Four of these stand on a quadcopter's top plate and carry its circuit board and canopy; that makes 20,000 a year. Heights are from the plate's upper face.

The plate is 1.5 mm laminate with a 3.0 mm hole for each post. A silicone damper with a 2.9 mm bore, 4.8 mm outside and 4.8 mm high, goes round the post and holds the board; its top is at 5.2 mm. Above it sits the canopy's foot, with a 3.1 mm recess. At 5.7 mm the end face of an M2 threaded insert must come to rest. An M2 screw comes up from under the plate into that insert and pulls with up to 100 N. None of this pull may reach the canopy's plastic or squeeze the damper further. The post must stay in the plate when the canopy is off.

The post is a spacer in compression that also locates damper and canopy. Free-cutting brass is quick to turn in this small size and needs no plating.

A 3.05 mm shank, 1.4 mm long, presses into the 3.0 mm hole and stops short of the plate's underside, so the screw's head bears on the laminate. Its end is tapered to start straight. A 4.6 mm flange, 0.4 mm thick, spreads the pull on the plate and lifts the damper to its height.

The body is 2.9 mm across to fit the damper's bore, and ends at 5.7 mm, where the insert lands metal to metal. The last 0.5 mm pilots the canopy's foot. A 2.2 mm bore clears the M2 screw and leaves a 0.35 mm wall. At the tapered top 1.9 mm² is left, which carries 100 N at 52 MPa, well below brass's yield.

CAD program (CadQuery, mm):

```python
"""Stack post. Pressed into the top plate. It locates a damper and the canopy's foot, and the stack screw draws the insert down onto its end."""

import cadquery as cq

M2_WIDE = 2.2
NUT_SHANK_D = 3.05
NUT_SHANK_H = 1.4
PAD_T, PLATE_T, ARM_T = 2, 1.5, 4
ARM_Z = PAD_T + PLATE_T
DECK_Z = ARM_Z + ARM_T
TOP_Z = DECK_Z + PLATE_T
EDGE = 0.2
FOOT_Z = 14.2
POST_D = 2.9
POST_FLANGE_D = 4.6
POST_FLANGE_T = 0.4
POST_PILOT = 0.5
POST_TOP = FOOT_Z + POST_PILOT


def turned(profile):
    """A piece turned about z from (radius, height) corners."""
    return cq.Workplane("XZ").polyline(profile).close().revolve(360, (0, 0), (0, 1))


r, shank, flange, bore, top, lead = POST_D / 2, NUT_SHANK_D / 2, POST_FLANGE_D / 2, M2_WIDE / 2, POST_TOP - TOP_Z, EDGE / 2

result = turned([(bore, -NUT_SHANK_H), (shank - lead, -NUT_SHANK_H), (shank, 3 * lead - NUT_SHANK_H), (shank, 0), (flange, 0), (flange, POST_FLANGE_T), (r, POST_FLANGE_T),
               (r, top - 3 * lead), (r - lead, top), (bore, top)])
```
